- Carries a toy's slipping clutch in the middle and a crank at each end. All positions are along the axis from its middle, in mm.
- Bearings: bores of 3.65, from 9.0 to 11.7 on both sides.
- Cranks: pressed on from 11.9 to 16.4 at each end. Their sockets are 3.44 across with a flat 1.12 from the axis. They must stand half a turn apart.
- Clutch half: fixed at +4.0 to +5.5, seat 6.32 across.
- Output gear: bore 4.15, turns and slides beside it from +0.6.
- A 12 N spring presses the gear. Its other end rests on an M4 washer, from −6.0 to −6.8, held by a DIN 6799 clip of size 3.2.
- Torque up to 55 mN m at 67 rpm. A child's pull down on a leg puts 66.8 N across the axis at 21.4.
- 200,000 a year, indoors.

The leg pull governs. It acts 9.5 mm outside the start of the crank's seat, where the shaft has its flat: 66.8 × 9.5/3.1 = about 200 MPa. Plastic is out; cold-worked low-carbon steel holds. At 200,000 a year the shape is headed from wire instead of turned from bar, and zinc keeps it from rusting.

The diameters step so that the whole clutch slides on from one side. The ends are 3.5 mm and run in the bearings with 0.15 mm of play. The 4 mm body guides gear and spring, and a knurled 6.4 mm collar, 1.5 mm long, takes the clutch half. On the far side a groove 3.2 mm across, cut after heading, holds the clip against the spring.

The collar has a straight knurl, because a smooth one is not enough. With 0.08 mm of press a smooth collar holds the acetal clutch half against about 120 mN m when new, but against only about 40 of the 55 needed once the acetal has relaxed to a third of its grip. So 40 ridges are rolled after heading, to 6.5 mm over their crests, which stand 0.09 mm proud of the seat's wall. Even if they bite only half that deep, over 1 mm of length, the full torque presses on the acetal with 55/3.2/(40 × 0.045 × 1) = about 10 MPa, which it bears.

Each end has a flat 1.15 mm from the axis. The two flats face opposite ways, so the cranks cannot be pressed on at a wrong angle. The whole is 32.8 mm long.

The part in CadQuery (millimetres):

```python
"""Crankshaft."""

import cadquery as cq

GAP = 0.1  # between pieces that lie in each other
SHAFT_L, SHAFT_D, JOURNAL_D, SHAFT_FLAT, SHAFT_COLLAR_D, SHAFT_COLLAR_X = 32.8, 4, 3.5, 1.15, 6.4, (4, 5.5)
KNURL_RIDGES, KNURL_RISE, KNURL_SINK = 40, 0.05, 0.1  # rolling lifts the crests above the collar's blank and sinks the grooves below it
BEARING_X = (9, 11.7)
CLUTCH_SPRING_X = -6
WASHER, CLIP = (4.3, 9, 0.8), (3.2, 7, 0.6)  # ISO 7089 M4 and DIN 6799 3.2: inside, outside, thickness
CRANK_HUB_X = BEARING_X[1] + 0.2

WASHER_X = CLUTCH_SPRING_X - WASHER[2]
GROOVE_X = WASHER_X - CLIP[2], WASHER_X + GAP / 2


def shaft_profile():
    """Two journals, the body for output gear and spring, and the collar that carries the clutch disc."""
    tip, end, r, collar, (low, high) = SHAFT_L / 2, JOURNAL_D / 2, SHAFT_D / 2, SHAFT_COLLAR_D / 2 + KNURL_RISE, SHAFT_COLLAR_X
    right = [(0, -tip), (end - 0.2, -tip), (end, 0.3 - tip), (end, -BEARING_X[0]), (r, 0.5 - BEARING_X[0])]
    middle = [(r, low - 0.2), (r + 0.2, low), (collar - 0.2, low), (collar, low + 0.2), (collar, high - 0.2), (collar - 0.2, high), (end + 0.2, high), (end, high + 0.2)]
    return [*right, *middle, (end, tip - 0.3), (end - 0.2, tip), (0, tip)]


def beyond_flat(s):
    """What the flat takes from an end of the crankshaft. The two flats face opposite ways, which sets the cranks half a turn apart."""
    return (
        cq.Workplane("XY")
        .box(2 * SHAFT_D, SHAFT_D - SHAFT_FLAT, SHAFT_L - CRANK_HUB_X)
        .translate((0, -s * (SHAFT_D + SHAFT_FLAT) / 2, s * (SHAFT_L + CRANK_HUB_X) / 2))
    )


clip_groove = (
    cq.Workplane("XY", origin=(0, 0, GROOVE_X[0]))
    .circle(SHAFT_D)
    .circle(CLIP[0] / 2)
    .extrude(GROOVE_X[1] - GROOVE_X[0])
)

# the straight knurl that drives the clutch disc
notch = (
    cq.Workplane("XY")
    .polyline([(0, 0), (0.2, -0.2), (0.2, 0.2)])
    .close()
    .extrude(SHAFT_COLLAR_X[1] - SHAFT_COLLAR_X[0])
    .val()
)
knurl = (
    cq.Workplane("XY", origin=(0, 0, SHAFT_COLLAR_X[0]))
    .polarArray(SHAFT_COLLAR_D / 2 - KNURL_SINK, 180 / KNURL_RIDGES, 360, KNURL_RIDGES)
    .eachpoint(lambda loc: notch.moved(loc), useLocalCoordinates=True)
)

shaft = (
    cq.Workplane("XZ")
    .polyline(shaft_profile())
    .close()
    .revolve(360, (0, 0, 0), (0, 1, 0))
    .cut(beyond_flat(1))
    .cut(beyond_flat(-1))
    .cut(clip_groove)
    .cut(knurl)
)

result = shaft
```
